- Hangs under the left side of a plastic housing and holds hoses and leads while a hospital cart is moved.
- Datum: the front one of two M4 screws, 20 mm apart in a line from front to rear, in a flat underside.
- Toward the cart's middle the flat ends 16 mm from the screws. Outward it runs on for about 60 mm.
- Air slots end about 30 mm in front of the datum and must stay open.
- Another housing lies about 85 mm below.
- Hoses are 13 mm thick and are hung up from the outer side by hand.
- Load: 20 N, anywhere in the hook.
- Hands and soft hoses touch every edge.
- Needed: 100 a year.

A hook cut flat from 3 mm steel carries its load in the plane of the sheet, where it is stiff, and needs only one bend. At 100 a year laser cutting and bending need no tool.

The J reaches 56 mm outward from the screws' line, so it stays under the housing. It hangs 44 mm down, clear of what lies below. Its tip ends 25 mm under the housing: a 13 mm hose slips in easily, then lies behind a tip 13 mm high and can't roll out.

The bar is 6 mm high. With 20 N close to the tip, 19 mm from the slanted part, bending is 380 N mm on 18 mm³, or 21 MPa. The same load, 47 mm outside the screws, twists the tab with 940 N mm, about 22 MPa in shear. Both are low for S235.

A tab 16 mm wide is bent rearward from the blade's top and takes both screws through 4.5 mm holes. The blade stands 16 mm in front of the first screw, clear of the air slots. Tumbling breaks the edges before powder coating.

CAD program (CadQuery, mm):

```python
"""Left hook. The origin lies on the housing's underside, 16 mm in front of the datum screw; -x points outward, +y to the rear."""

import cadquery as cq

CLEAR = {3: 3.4, 4: 4.5, 5: 5.5, 6: 6.6, 8: 9}  # ISO 273, medium
THICK = 3
HOOK_REACH = 56
HOOK_DROP = 44
HOOK_MOUTH = 25
HOOK_BAR = 6
HOOK_SCREWS = (16, 36)


def fillet_at(body, point, radius):
    """Round the straight edge whose middle is at point."""
    return body.edges(cq.selectors.NearestToPointSelector(point)).fillet(radius)


def make_left_hook():
    """Cable hook under the housing: a flat J, hanging from a tab."""
    half, neck, knee, drop = 8, 8, 19, HOOK_DROP

    # Corners (x, z, radius) of the J below the bent tab
    blade = [
        (half, -neck, 0),
        (half, -knee, 6),
        (-24, -drop, 6),
        (-HOOK_REACH, -drop, 5),
        (-HOOK_REACH, -HOOK_MOUTH, 2),
        (HOOK_BAR - HOOK_REACH, -HOOK_MOUTH, 2),
        (HOOK_BAR - HOOK_REACH, HOOK_BAR - drop, 2),
        (-28, HOOK_BAR - drop, 3),
        (-half, -knee, 3),
        (-half, -neck, 0),
    ]
    hook = cq.Workplane("XZ").polyline([(x, z) for x, z, _ in blade]).close().extrude(-THICK)
    for x, z, radius in blade:
        if radius:
            hook = fillet_at(hook, (x, THICK / 2, z), radius)

    # Tab, bent with an inside radius of THICK
    length = HOOK_SCREWS[1] + half
    tab = (
        cq.Workplane("YZ", origin=(-half, 0, 0))
        .polyline([(length, 0), (0, 0), (0, -neck), (THICK, -neck), (THICK, -THICK), (length, -THICK)])
        .close()
        .extrude(2 * half)
    )
    tab = fillet_at(tab, (0, 0, 0), 2 * THICK)
    tab = fillet_at(tab, (0, THICK, -THICK), THICK)
    tab = (
        tab.copyWorkplane(cq.Workplane("XY"))
        .pushPoints([(0, y) for y in HOOK_SCREWS])
        .hole(CLEAR[4])
    )

    return hook.union(tab)


result = make_left_hook()
```
